We need the end segment of a robotic finger for a child-sized hand. Measure from its hinge axis, toward the tip.

The inner segment is 14.4 mm round and ends in a tongue 9.5 mm wide, rounded to 3.4 mm about the axis. It must fold fully forward to 90° and stop firmly when straight. An M2 screw, 14 mm long, is the hinge pin. A spring of 0.35 mm wire, coiled about it, opens the joint; its leg reaches 8 mm toward the tip and bears on this segment 3.6 mm behind the axis.

Inside, a line holder of 6.8 x 4 mm section, 7.5 mm long, slides along the finger over 3 mm. An M2 x 10 screw draws it toward the tip against 42 N, and must be reachable from outside. A soft silicone pad, moulded on later, goes all round from 16.5 mm, to about 31 mm on the gripping side and 27 mm on the back, and needs a hold that does not rely on bonding.

A push of 7.2 N acts at 28 mm. Stay within 37 mm of the axis. Room temperature; twenty a year.

With no heat nearby I choose PLA for stiffness, printed tip down so that the stop face comes out clean. It then stands on only 3.8 x 2.5 mm, so it needs supports under the rounded tip and the shoulder.

Two cheeks, 10 mm apart, straddle the tongue. The hinge screw forms its thread in 1.7 mm holes drilled through both in line. The front of the shell is cut away so the inner segment can fold in. The stop face starts 3.7 mm behind the axis; 7.2 x 28 = 202 N mm puts at most 55 N on it.

A guide of 7.2 x 4.4 mm lets the line holder slide but not turn. It ends in a 3 mm web at 25 mm, which takes the screw's pull. A 3.9 mm hole through the tip admits the driver.

The tip is 33.5 mm from the axis. Its core is 1.2 mm smaller all round at the base, and an overhanging nail traps the silicone between nail and shoulder.

The model, in CadQuery:

```python
"""Finger outer."""

import math
import cadquery as cq

PLAY = 0.3  # between printed faces that pass each other
CHEEK_PLAY = 0.25
M2_CLEAR = 2.2
PILOT = 1.7
M2_SINK = 3.9
R, GAP, OUTER, TIP, SEAT, NAIL_SLOPE = 7.2, 5, 33.5, 17, 28, 20
EAR_R = 3.4
SPOT_FACE = 0.2
NAIL_Z = 13.5
TIP_ROWS = [  # height from the shoulder at 16.5, half width, front, back of the fingertip
    (0, 7.2, -7.2, 7.2), (3, 7.2, -7.3, 7.1), (6, 7.1, -7.1, 7.1), (9, 6.7, -6.2, 7.1),
    (12, 5.9, -4.5, 7.1), (14.4, 4.9, -2.2, 7), (16, 3.6, 0.6, 6.7), (17, 1.9, 3.4, 5.9)]
CORE_ROWS = [(0, 6, -6, 6), (4, 6, -6, 6), (8, 5.7, -5.3, 5.9), (12, 4.6, -3.1, 5.8), (15, 2.9, -0.7, 5.1)]
ARM_WALL = 3.6  # the spring's moving leg bears here
SLOT_HALF, SLOT_FRONT, TENSION_Y, TENSION_WEB = 3.6, -0.8, 1.4, 3  # guide of the line holder, and the web at its end

SHOULDER_Z = OUTER - TIP
CHEEK_R = math.sqrt(R ** 2 - GAP ** 2) - CHEEK_PLAY


def tip_loft(rows):
    sections = []
    for height, half, front, back in rows:
        depth = (back - front) / 2
        level = cq.Workplane("XY", origin=(0, (front + back) / 2, SHOULDER_Z + height))
        sections.append(level.ellipse(max(half, depth), depth).val())
    return cq.Workplane(obj=cq.Solid.makeLoft(sections))


def tip_core():
    """The printed end of a digit: the core that carries the silicone, and the nail that keeps it on."""
    slope = math.radians(NAIL_SLOPE)
    nail_plane = cq.Plane(
        origin=(0, 0, SHOULDER_Z + NAIL_Z), xDir=(1, 0, 0), normal=(0, math.sin(slope), math.cos(slope)))
    above = cq.Workplane(nail_plane).box(6 * R, 6 * R, 6 * R, centered=(True, True, False))
    nail = tip_loft(TIP_ROWS).intersect(above)
    return tip_loft(CORE_ROWS).cut(above).union(nail)


def rod_x(radius, half_length):
    return cq.Workplane("YZ", origin=(-half_length, 0, 0)).circle(radius).extrude(2 * half_length)


body = (
    rod_x(CHEEK_R, R + 1)
    .union(cq.Workplane("XY").box(2 * R + 2, 2 * R + 2, SHOULDER_Z, centered=(True, True, False)))
    .intersect(cq.Workplane("XY", origin=(0, 0, -OUTER)).circle(R).extrude(2 * OUTER))
    .union(tip_core())
)

# takes the inner segment when the joint is shut
window = (
    cq.Workplane("XZ", origin=(0, PLAY, 0))
    .circle(R + PLAY)
    .extrude(R + 1 + PLAY)
    .intersect(cq.Workplane("XY").box(2 * GAP, 4 * R, 4 * R))
)
fork = cq.Workplane("XY", origin=(0, 0, -R)).box(2 * GAP, 2 * R + 2, R, centered=(True, True, False))
body = body.cut(window).cut(fork).cut(rod_x(EAR_R + PLAY, GAP))

anchor = (
    cq.Workplane("XY", origin=(0, (SLOT_FRONT + ARM_WALL) / 2, 0))
    .rect(2 * SLOT_HALF, ARM_WALL - SLOT_FRONT)
    .extrude(SEAT - TENSION_WEB)
    .edges("|Z")
    .fillet(0.8)
)
line_hole = cq.Workplane("XY", origin=(0, TENSION_Y, 0)).circle((M2_CLEAR + 0.2) / 2).extrude(OUTER)
head_seat = cq.Workplane("XY", origin=(0, TENSION_Y, SEAT)).circle(M2_SINK / 2).extrude(TIP)
body = body.cut(anchor).cut(line_hole).cut(head_seat)

for side in (-1, 1):
    body = body.cut(
        cq.Workplane("YZ", origin=(side * (R - SPOT_FACE), 0, 0)).circle(M2_SINK / 2).extrude(side))

result = body.cut(rod_x(PILOT / 2, R + 1))
```
